Three brass pins of a mains plug must keep their positions inside a soft moulded body. Datum: this part's front face, midway between the live pins.

- Line and neutral at x = ±9.5 mm, y = 0; earth at x = 0, y = 5 mm.
- Behind the face each pin has a 2.8 mm shank ending at 9.0 mm, with a groove 2.3 mm in diameter and 1 mm wide starting at 2.3 mm. A stranded core is crimped into the shank's end.
- In front, the earth pin is 4 mm thick up to the face.
- The soft body is a hexagon of 35.5 × 17 mm with 45° flanks, and must cover this part all round.
- Any pin may be pulled forward with 50 N.
- A strand that escapes a crimp must not touch the next pole.
- Heat from 10 A; flame resistant.

To fix the spacing for good, the bridge is moulded round the pins in PBT-GF30 V0, which stays stiff when the soft body warms. The pins stand in the mould, so no fitting or gluing follows.

The plate is a 30 × 15 mm hexagon, 2 mm thick, and leaves at least 1 mm of soft plastic outside it. Round each pin a 4.8 mm collar runs on to 4 mm from the face. It covers the groove with 1 mm of plastic, and the plastic that fills the groove locks the pin: 50 N over π × 2.8 × 1 = 8.8 mm² is 5.7 MPa in shear.

Two fences at x = ±4.4 mm separate the earth from line and neutral. They are 1.6 mm thick, 12 mm wide and end 10.5 mm behind the face, 1.5 mm beyond the crimped shanks, so a stray strand meets plastic first. Plate and fences have 1° of draft for a straight pull.

The part in FreeCAD (millimetres):

```python
"""Pin bridge. Moulded round the pins at the standard's centres; its fences keep stray strands apart."""

from math import cos, radians, sin, tan
import FreeCAD as App
import Part
from FreeCAD import Vector

PIN_SPACING = 19
EARTH_OFFSET = 5
FLANK = 45
POLE_X = PIN_SPACING / 2
DRAFT = 1
PLUG_PINS = [(-POLE_X, 0), (POLE_X, 0), (0, EARTH_OFFSET)]  # x, y of line, neutral, earth
SHANK_D = 2.8
RING_D, RING_AT, RING_WIDTH = 2.3, 3.8, 1  # the groove by which the bridge locks a pin
BRIDGE_X = 1.5
BRIDGE_THICK = 2
BRIDGE_SIZE = (30, 15)
BRIDGE_R = 2
COLLAR_D = 4.8
SEAT_LENGTH = 4
FENCE_Y, FENCE_THICK, FENCE_HEIGHT, FENCE_LENGTH = 4.4, 1.6, 12, 8.5


def frustum(bottom, top):
    """A solid with flat sides between two outlines that have the same number of points."""
    outlines = [bottom, top]
    for i in range(len(bottom)):
        outlines.append([bottom[i - 1], bottom[i], top[i], top[i - 1]])
    faces = [Part.Face(Part.makePolygon(points + points[:1])) for points in outlines]
    return Part.Solid(Part.Shell(faces))


def hexagon(length, width, r, height, flank=FLANK):
    """The Swiss outline: two flats, and flanks that meet in round tips."""
    tip = length / 2 - r
    y = width / 2 - r
    flat = tip - y * tan(radians(flank))
    # x, y of each corner's centre, and the angles at which its arc starts and ends
    corners = [
        (tip, 0, -flank, flank),
        (flat, y, flank, 90),
        (-flat, y, 90, 180 - flank),
        (-tip, 0, 180 - flank, 180 + flank),
        (-flat, -y, 180 + flank, 270),
        (flat, -y, 270, 360 - flank),
    ]
    top_r = r - height * tan(radians(DRAFT))

    def outline(radius, z):
        points = []
        for cx, cy, start, end in corners:
            centre = Vector(cx, cy, z)
            points.append(centre + Vector(cos(radians(start)), sin(radians(start)), 0) * radius)
            points.append(centre)
            points.append(centre + Vector(cos(radians(end)), sin(radians(end)), 0) * radius)
        return points

    rounds = []
    for cx, cy, start, end in corners:
        centre = Vector(cx, cy, 0)
        cone = Part.makeCone(r, top_r, height, centre, Vector(0, 0, 1), end - start)
        rounds.append(cone.rotated(centre, Vector(0, 0, 1), start))
    return frustum(outline(r, 0), outline(top_r, height)).multiFuse(rounds).removeSplitter()


def rectangle(x, length, width, z):
    return [
        Vector(x - length / 2, -width / 2, z),
        Vector(x + length / 2, -width / 2, z),
        Vector(x + length / 2, width / 2, z),
        Vector(x - length / 2, width / 2, z),
    ]


plate = hexagon(*BRIDGE_SIZE, BRIDGE_R, BRIDGE_THICK)
narrowing = 2 * FENCE_LENGTH * tan(radians(DRAFT))
fences = [
    frustum(
        rectangle(x, FENCE_THICK, FENCE_HEIGHT, BRIDGE_THICK),
        rectangle(x, FENCE_THICK - narrowing, FENCE_HEIGHT - narrowing, BRIDGE_THICK + FENCE_LENGTH),
    )
    for x in (-FENCE_Y, FENCE_Y)
]
collars = [
    Part.makeCylinder(COLLAR_D / 2, SEAT_LENGTH - BRIDGE_THICK, Vector(x, y, BRIDGE_THICK))
    for x, y in PLUG_PINS
]

# The pins' shanks, with the grooves that the bridge fills
groove_base = Vector(0, 0, RING_AT - BRIDGE_X)
groove = Part.makeCylinder(SHANK_D / 2, RING_WIDTH, groove_base).cut(
    Part.makeCylinder(RING_D / 2, RING_WIDTH, groove_base)
)
shank = Part.makeCylinder(SHANK_D / 2, SEAT_LENGTH).cut(groove)
shanks = [shank.translated(Vector(x, y, 0)) for x, y in PLUG_PINS]

result = plate.multiFuse(fences + collars).cut(shanks).removeSplitter()
Part.show(result)
```
